Two middle rollers of each track share a rocking bogie, and a pair of side plates joins them to its pivot. This job is the side plate.

From the pivot's axis, the roller axles lie 160 mm ahead and 160 mm behind, both 41 mm lower. They are 25 mm bars. At the pivot the plates hold a tube 40 mm across. The plates' inner faces are 136 mm apart, and the track frame outside them is 154 mm wide inside.

The bogie must rock 8° each way and then stop against the frame's top plate, whose flat underside is 87 mm above the pivot. The track's inner face is 103 mm below the pivot.

Count on 16 kN at the pivot per bogie: half of an 1,100 kg machine, times three for a drop. Mud and stones are normal. Yearly need: 600.

Only 9 mm is free on each side between the 136 mm and 154 mm faces. An 8 mm plate leaves 1 mm to rock in.

Each plate takes 8 kN, so each axle hole takes 4 kN at 160 mm from the pivot: 640 N m. The plate is 77 mm deep there, less the tube's hole, which gives about 130 MPa. S355 carries that with room for knocks.

The stops are part of the outline. A heel rises 71 mm above the pivot at 120 mm on each side; at 8° its corner reaches 71 × cos 8° + 120 × sin 8° = 87 mm and meets the frame. No separate stop is needed.

The axle holes are 25.3 mm and the tube's hole 40.4 mm, which the laser cuts directly; the tube is then welded in. The lower edge stays about 30 mm above the track. The outline is symmetrical, so one blank serves both sides.

The part in CadQuery (millimetres):

```python
"""Bogie plate."""

import math
import cadquery as cq

SEAM = 0.4  # play of a tube in the hole it is welded into
TUB_Z = 222
TRACK_T = 16
CLEAT_H = 16
ROLLER_R = 62
ROLLER_Z = CLEAT_H + TRACK_T + ROLLER_R
BOGIE = (75, 135)
BOGIE_HALF = 160
BOGIE_ROCK = 8
FRAME_T = 8
AXLE_HOLE = 25.3
BOGIE_TUBE_D = 40
BOGIE_HEEL_Y = 120


def outline(*corners):
    """A polygon; a third number rounds that corner."""
    points = [c[:2] for c in corners]
    shape = cq.Sketch().polygon(points + points[:1])
    for c in corners:
        if len(c) > 2:
            corner = cq.selectors.NearestToPointSelector((c[0], c[1], 0))
            shape = shape.reset().vertices(corner).fillet(c[2])
    return shape.reset()


def make_bogie_plate():
    """Rocks until a heel meets the frame's top. Origin: the pivot."""
    low = ROLLER_Z - BOGIE[1]
    heel = (TUB_Z - BOGIE[1] - BOGIE_HEEL_Y * math.sin(math.radians(BOGIE_ROCK))) / math.cos(math.radians(BOGIE_ROCK))
    half = [(60, -45, 80), (BOGIE_HALF + 10, low - 32, 30), (BOGIE_HALF + 50, low + 5, 20), (BOGIE_HEEL_Y + 12, 5, 15), (BOGIE_HEEL_Y, heel), (BOGIE_HEEL_Y - 25, heel), (70, 32, 15)]
    return (
        cq.Workplane("XY")
        .placeSketch(outline(*half, *[(-c[0], *c[1:]) for c in half[::-1]]))
        .extrude(FRAME_T)
        .pushPoints([(-BOGIE_HALF, low), (BOGIE_HALF, low)])
        .circle(AXLE_HOLE / 2)
        .cutThruAll()
        .pushPoints([(0, 0)])
        .circle((BOGIE_TUBE_D + SEAM) / 2)
        .cutThruAll()
    )


result = make_bogie_plate()
```
